- Upper housing of a floor robot; holds the lift-out dust bin and the laser scanner over live electronics.
- Datum (mm): floor z 0, x left, y rearward, origin under the axle.
- Chassis rim: z 38, radius 175 behind y 16, 166 about (0, 5.5) ahead. Screw posts end at z 31: (±127, −82), (±152, 51), (−48, 153).
- Loose lid on z 81.5, radius 165; 6 mm magnets at (±105, −95), (0, 156).
- Bin: x −25 to 80, y −7 to 77, top z 80; underside 58.4 ahead of y 28, 26.5 behind. Hinge out to x −31.5 (y 4 to 66, above z 74); latch out to x 84.2 (y 43.5 to 58.5, above z 57.3). Pressed rearward on the fan duct's gasket: x −21 to 76, z 43 to 78. Suction port below it: 50 × 18 at (13, 10); its bellows, 5 larger all round, snaps into the bay.
- Scanner ears: z 68.5, radius 43 about (0, −58), at 15°, 165°, 270°. Its 74 mm cap slides 1.2 rearward, against a spring (x −24, z 72.5, rear end y −11) and into a switch at (21, −18.9), top z 74.8; the shell holds both.
- Keys: 12 across at (±9, −125).
- Bumper round the front: slides 3 rearward. The shell holds down its end tabs: x ±162.5 to ±170, y −8.5 to −3.5, top z 27.
- Right mop's lift sensor: top z 74.3, swings under the ceiling at radius 55 about (−88, 55), from 65° to 115°.
- Rear: exhaust x −32 to −2, z 39 to 57; filling port (50, z 42); speaker at 44°, z 38.
- Parcel drops from 80 cm.
- 100,000 yearly.

Live electronics and parcel drops lead to PC-ABS in a V0 grade, moulded in one piece. The side wall is 2.2 mm thick and the ceiling 3 mm, with ribs under it.

The bin's bay is part of the shell, so the bin needs no separate housing. It leaves 0.7 mm round the bin. Two sloping ribs at the front push the bin back against its gasket as it drops in, and four pads carry its deep end.

The exhaust slots, speaker grille and filling port all run down to the seam at z 38. The two mould halves can then form them without slides.

The five screws stand in wells that reach down to z 31, each with a 2 mm seat. Their heads and the magnets' pockets disappear under the lid. The scanner's posts hang from the ceiling and have shoulders, under which the sliding cap is held. A shallow notch at the rim lets a finger under the lid.

CAD program (CadQuery, mm):

```python
"""Top shell."""

import math
import cadquery as cq

DRAFT = 0.6
SLOPE = math.tan(math.radians(DRAFT))
WALL = 2.2
SKIN = 2.0
DECK = 3.0
RIB = 1.4
PILOT, CLEAR, BOSS = 2.3, 3.2, 6.4  # for 2.9 thread-forming screws
SMALL_PILOT = 1.75
SMALL_BOSS = 5.0
BODY_R = 175
NOSE_R, NOSE_Y = 166, 5.5  # the wall behind the bumper, set back for its stroke
SHOULDER_Y = 16
MOP_DECK_Z = 20
SEAM_Z = 38
TOP_Z = 81.5
CEILING_Z = TOP_Z - DECK
SHELL_SCREWS = [(127, -82), (-127, -82), (152, 51), (-152, 51), (-48, 153)]
SHELL_POST_Z = 31
CEILING_RIBS = [((-117, -109), (117, -109)), ((-60, -145), (-60, 161)), ((60, -145), (60, -8.5)), ((-171, 25), (-26.5, 25)), ((-139, 101), (-60, 101)), ((81.5, 25), (171, 25))]
LID_R, LID_MAGNETS = 165, [(105, -95), (-105, -95), (0, 156)]
VENT_X, VENT_PITCH, VENTS, VENT_TOP = -31, 4.6, 7, 68
BUMPER_BOSS_Z = 27
STROKE = 3
END_TAB = (162.5, -8.5, 170, -3.5)  # each end of the bumper slides between a sill of the chassis and a tongue of the shell
BUMPER_SPRING_L = 15.5
BOARD_T = 1.6
KEYS_Y = -125
KEY_X = 9
KEY_D = 12
KEY_BOARD_Z = 71.4
KEY_SCREW_X = 23
SCANNER, SCANNER_EAR_R, SCANNER_EARS, SCANNER_Z = (0, -58), 43, [15, 165, 270], 66.5
TURRET_R = 37
TURRET_STROKE = 1.2
TURRET_SPRING = (-24, -26.5, 72.5)
TURRET_SWITCH = (21, -18.9, 69)
SPEAKER_ANGLE = 44
SPEAKER_R = 169.5
GRILLE_H = 10
SWITCH_HOLE = (3.25, -1.5)
SWITCH_H = 5.8
CHIMNEY = (-12, 1, 38, 19)
FOLD_REACH = (0.3, 5)
MOP_X = 64.5
MOP_Y = 105
SWING_L = 55
SWING = 50
LOW_RIB_WAY, LOW_RIB_H = 22, 2  # the ceiling's ribs are lower where the lift sensor and its lead swing under them
BIN = (-25, -7, 80, 77)
BIN_FLOOR_Z = 26.5
BIN_STEP_Y = 28
BAY_SHELF_Z = 56.3
BAY_RIBS = (-19, 65)
FILTER = (-17, 47, 72, 77)
BIN_HINGE = (BIN[0] - 3.5, FILTER[3])
BIN_LUGS = [(4, 10), (60, 66)]
KNUCKLE_D = 6
BIN_LATCH_Y = 51
BIN_LATCH_W = 15
BIN_LATCH_Z = 64
REFILL = (50, 42)
BAY_GAP, BAY_MOUTH_Y = 0.7, BIN[3] + 1.4


def polar(r, angle, centre=(0, 0)):
    return centre[0] + r * math.cos(math.radians(angle)), centre[1] + r * math.sin(math.radians(angle))


def pair(p):
    return [p, (-p[0], *p[1:])]


SWING_PIVOT = polar(SWING_L, 270 - SWING / 2, (-MOP_X, MOP_Y))
TURRET_PEG, TURRET_SCREW = [(TURRET_SWITCH[0] + u, TURRET_SWITCH[1] - v) for u, v in pair(SWITCH_HOLE)]
SCANNER_SCREWS = [polar(SCANNER_EAR_R, a, SCANNER) for a in SCANNER_EARS]


def placed(solid, centres):
    return cq.Workplane("XY").pushPoints(list(centres)).eachpoint(lambda loc: solid.moved(loc))


def block(x0, y0, x1, y1, z0, z1, r=0, more=0, lean=DRAFT):
    """A rectangle, grown by more and rounded by r, extruded from z0 to z1; it narrows by lean on its way."""
    plan = cq.Sketch().rect(x1 - x0 + 2 * more, y1 - y0 + 2 * more)
    if r:
        plan = plan.vertices().fillet(r)
    return cq.Workplane("XY", origin=((x0 + x1) / 2, (y0 + y1) / 2, z0)).placeSketch(plan).extrude(z1 - z0, taper=lean)


def cone(d, z0, z1, *centres):
    """Round posts, d across at z0, that narrow by the draft on their way to z1."""
    h = abs(z1 - z0)
    way = cq.Vector(0, 0, math.copysign(1, z1 - z0))
    return placed(cq.Solid.makeCone(d / 2, d / 2 - h * SLOPE, h, cq.Vector(0, 0, z0), way), centres)


def holes(d, z0, z1, *centres):
    return cq.Workplane("XY", origin=(0, 0, z0)).pushPoints(list(centres)).circle(d / 2).extrude(z1 - z0)


def revolved(profile, *centres):
    """A profile of (r, z) corners, turned about upright axes."""
    solid = cq.Workplane("XZ").polyline(profile).close().revolve(360, (0, 0, 0), (0, 1, 0)).val()
    return placed(solid, centres or [(0, 0)])


def posts(centres, z0, z1, small=False):
    """Screw bosses from z0 to z1, each with its pilot hole and a lead-in."""
    r, pilot = (SMALL_BOSS / 2, SMALL_PILOT / 2) if small else (BOSS / 2, PILOT / 2)
    lead, lean = z1 - math.copysign(0.4, z1 - z0), abs(z1 - z0) * SLOPE
    return revolved([(pilot - lean, z0), (r + lean, z0), (r, z1), (pilot + 0.3, z1), (pilot, lead)], *centres)


def swing_slot(width, z):
    """The outline, at height z, of a slot along the swing."""
    r, a, b = width / 2, 90 - SWING / 2, 90 + SWING / 2
    near, far = SWING_L - r, SWING_L + r
    return (
        cq.Workplane("XY", origin=(*SWING_PIVOT, z))
        .moveTo(*polar(far, a))
        .threePointArc(polar(far, 90), polar(far, b))
        .threePointArc(polar(r, b + 90, polar(SWING_L, b)), polar(near, b))
        .threePointArc(polar(near, 90), polar(near, a))
        .threePointArc(polar(r, a - 90, polar(SWING_L, a)), polar(far, a))
        .close()
        .val()
    )


def bin_shape(more, top):
    """The dust bin's outside, grown by more: a shelf over the suction port and a deep part behind it."""
    x0, y0, x1, y1 = BIN
    shelf, floor = BAY_SHELF_Z + BAY_GAP - more, BIN_FLOOR_Z - more
    side = [(y0 - 9, shelf), (BIN_STEP_Y - more, shelf), (BIN_STEP_Y + 1 - more, 39 - more / 2), (BIN_STEP_Y + 12 - more / 2, floor), (y1 + 9, floor), (y1 + 9, top), (y0 - 9, top)]
    profile = cq.Workplane("YZ", origin=(x0 - 9, 0, 0)).polyline(side).close().extrude(x1 - x0 + 18)
    return block(*BIN, TOP_Z + 1, 15, 5 + more, more).intersect(profile)


def shell_form(inset):
    """The top shell's outside, or with an inset its room."""
    lean, top = (TOP_Z - MOP_DECK_Z) * SLOPE, CEILING_Z if inset else TOP_Z
    # the full circle behind the bumper's ends and the smaller one ahead of them
    gap = inset + 0.2
    nose = cone(2 * (NOSE_R - gap), SEAM_Z, top, (0, NOSE_Y)).rotate((0, NOSE_Y, 0), (0, NOSE_Y, 1), 90)
    rear = cone(2 * (BODY_R - gap), SEAM_Z, top, (0, 0)).intersect(block(-200, SHOULDER_Y + gap, 200, 200, SEAM_Z, top))
    rim = revolved([(0, 0), (BODY_R + 5, 0), (BODY_R + 5, 60), (BODY_R + 1 - 0.8 * inset, TOP_Z - 8 - 0.75 * inset), (BODY_R - lean - 5.5 - 0.25 * inset, top), (0, top)])
    return rear.union(nose).intersect(rim)


def bay_niches(more):
    """Room for the bin's hinge and for its latch."""
    hinge_room = block(BIN_HINGE[0] - 6, BIN_LUGS[0][0] - 1, BIN[0] + 3, BIN_LUGS[1][1] + 1, TOP_Z, BIN_HINGE[1] - KNUCKLE_D / 2 - 1 - more, 1 + more, more)
    latch_room = block(BIN[2] - 3, BIN_LATCH_Y - BIN_LATCH_W / 2 - 1.5, BIN[2] + 5, BIN_LATCH_Y + BIN_LATCH_W / 2 + 1.5, TOP_Z, BIN_LATCH_Z - 7.5 - more, 1 + more, more)
    return hinge_room.union(latch_room)


def spring_seat():
    """A fork round the rear end of the spring that returns the scanner's cap; the spring comes from -y."""
    z = TURRET_SPRING[2] - 3.3
    seat = cq.Workplane("XY")
    for part in [(-4.4, -4, -2.7, 2), (-3.5, 0, 3.5, 2), (2.7, -4, 4.4, 7), (-2.7, 1, 3.5, 7)]:
        seat = seat.union(block(*part, CEILING_Z, z, more=(CEILING_Z - z) * SLOPE))
    return seat.translate((TURRET_SPRING[0], TURRET_SPRING[1] + BUMPER_SPRING_L, 0))


def refill_port():
    """Two circles with the tangents between them, cut through the rear wall."""
    p, r, q, s = (REFILL[0], SEAM_Z - 5), 11.6 / 2, REFILL, 11.2 / 2
    side = math.degrees(math.acos((r - s) / math.dist(p, q)))
    return (
        cq.Workplane("XZ", origin=(0, 155, 0))
        .moveTo(*polar(r, 90 + side, p))
        .threePointArc(polar(r, 270, p), polar(r, 90 - side, p))
        .lineTo(*polar(s, 90 - side, q))
        .threePointArc(polar(s, 90, q), polar(s, 90 + side, q))
        .close()
        .extrude(-25)
    )


shell = shell_form(0).cut(shell_form(WALL))

ribs = cq.Workplane("XY")
for (x0, y0), (x1, y1) in CEILING_RIBS:
    u, v = (0, RIB / 2) if y0 == y1 else (RIB / 2, 0)
    ribs = ribs.union(block(x0 - u, y0 - v, x1 + u, y1 + v, CEILING_Z, CEILING_Z - 4, more=4 * SLOPE))
shell = shell.union(ribs.intersect(shell_form(WALL / 2)))
low_way = cq.Solid.makeLoft(
    [swing_slot(LOW_RIB_WAY, CEILING_Z - 4), swing_slot(LOW_RIB_WAY - 2 * (4 - LOW_RIB_H) * SLOPE, CEILING_Z - LOW_RIB_H)], True
)
shell = shell.cut(cq.Workplane(obj=low_way))

# the bin's bay, open to the bellows below and to the fan duct behind
shell = (
    shell.union(bin_shape(BAY_GAP + 1.8, TOP_Z))
    .union(bay_niches(1.8))
    .union(spring_seat())
    .cut(bin_shape(BAY_GAP, TOP_Z + 1))
    .cut(bay_niches(0))
)
reach = FOLD_REACH[1] + 0.3
shell = shell.cut(block(*CHIMNEY, BAY_SHELF_Z, BAY_SHELF_Z - 3, 5 + reach, reach, lean=0))

# ribs wedge the bin back against its gasket, and pads carry it
wedge = [(BIN[1] - 1.5, CEILING_Z), (BIN[1] - BAY_GAP, CEILING_Z), (BIN[1], CEILING_Z - 6), (BIN[1] + 0.2, BAY_SHELF_Z), (BIN[1] - 1.5, BAY_SHELF_Z)]
for x in BAY_RIBS:
    shell = shell.union(cq.Workplane("YZ", origin=(x - RIB / 2, 0, 0)).polyline(wedge).close().extrude(RIB))
shell = (
    shell.union(holes(6, BIN_FLOOR_Z - BAY_GAP, BIN_FLOOR_Z, *[(x, y) for x in BAY_RIBS for y in (46, 66)]))
    .cut(block(FILTER[0] - 4.6, BIN[3] - 6, FILTER[2] + 4.6, BAY_MOUTH_Y, TOP_Z, BIN_FLOOR_Z - BAY_GAP))
    .cut(block(FILTER[0] - 5.3, BAY_MOUTH_Y - 0.8, FILTER[2] + 5.3, BIN[3] + 5, 20, CEILING_Z))
)

# screw wells, and pockets for the lid's magnets
seat = SHELL_POST_Z + SKIN
shell = (
    shell.union(cone(11, CEILING_Z, SHELL_POST_Z, *SHELL_SCREWS))
    .cut(cone(7.6, TOP_Z, seat, *SHELL_SCREWS))
    .cut(holes(CLEAR, SHELL_POST_Z, seat, *SHELL_SCREWS))
    .union(cone(13, CEILING_Z, TOP_Z - 6, *LID_MAGNETS))
    .cut(holes(9.8, TOP_Z - 2.5, TOP_Z, *LID_MAGNETS))
    .cut(holes(6.1, TOP_Z - 4.5, TOP_Z, *LID_MAGNETS))
)

# a finger's notch under the lid's edge, and the tongues that hold the bumper's ends down
shell = shell.cut(holes(30, TOP_Z - 1.5, TOP_Z, polar(LID_R + 9, 105)))
tip = BUMPER_BOSS_Z + 0.3
lean = (SEAM_Z - tip) * SLOPE
inner, outer = NOSE_R - WALL - 0.05, NOSE_R - 0.35
tongue = revolved([(inner, SEAM_Z), (outer, SEAM_Z), (outer - lean, tip), (inner + lean, tip)], (0, NOSE_Y)).intersect(
    block(END_TAB[0] - 1, END_TAB[1] - 0.3, END_TAB[2], END_TAB[3] + STROKE + 0.3, SEAM_Z, tip)
)
shell = shell.union(tongue).union(tongue.mirror("YZ"))

# the scanner's posts, under whose shoulders the turret slides; the turret's switch; keys
foot, switch_top = SCANNER_Z + SKIN, TURRET_SWITCH[2] + SWITCH_H
shoulder = foot + SKIN + 0.25
lean = (CEILING_Z - shoulder) * SLOPE
shell = (
    shell.union(posts(SCANNER_SCREWS, CEILING_Z, foot))
    .union(revolved([(2.5, shoulder), (4.5, shoulder), (4.5 + lean, CEILING_Z), (2.5 - lean, CEILING_Z)], *SCANNER_SCREWS))
    .union(cone(SMALL_BOSS + 2 * (CEILING_Z - switch_top) * SLOPE, CEILING_Z, switch_top, TURRET_PEG, TURRET_SCREW))
    .union(holes(1.9, switch_top - 3, switch_top, TURRET_PEG))
    .union(posts(pair((KEY_SCREW_X, KEYS_Y)), CEILING_Z, KEY_BOARD_Z + BOARD_T, True))
    .cut(holes(1.6, switch_top, CEILING_Z + 1.2, TURRET_SCREW))
)
turret_d = 2 * TURRET_R + 0.6
turret_hole = (
    cq.Workplane("XY", origin=(SCANNER[0], SCANNER[1] + TURRET_STROKE / 2, CEILING_Z))
    .slot2D(turret_d + TURRET_STROKE, turret_d, 90)
    .extrude(DECK)
)
shell = shell.cut(turret_hole).cut(holes(KEY_D + 0.6, CEILING_Z, TOP_Z, *pair((KEY_X, KEYS_Y))))

# the exhaust vents, the speaker's grille and the refill port, all open to the seam
vents = (
    cq.Workplane("XY", origin=(VENT_X + (VENTS - 1) / 2 * VENT_PITCH, 172.5, SEAM_Z))
    .rarray(VENT_PITCH, 1, VENTS, 1)
    .rect(2.6, 15)
    .extrude(VENT_TOP - SEAM_Z, taper=DRAFT)
)
grille = (
    cq.Workplane("XY", origin=(0, 0, SEAM_Z))
    .center((SPEAKER_R + BODY_R + 3) / 2, 0)
    .rarray(1, VENT_PITCH, 1, 5)
    .rect(BODY_R - SPEAKER_R + 1, 2)
    .extrude(GRILLE_H, taper=DRAFT)
    .rotate((0, 0, 0), (0, 0, 1), SPEAKER_ANGLE)
)
result = shell.cut(vents).cut(grille).cut(refill_port())
```
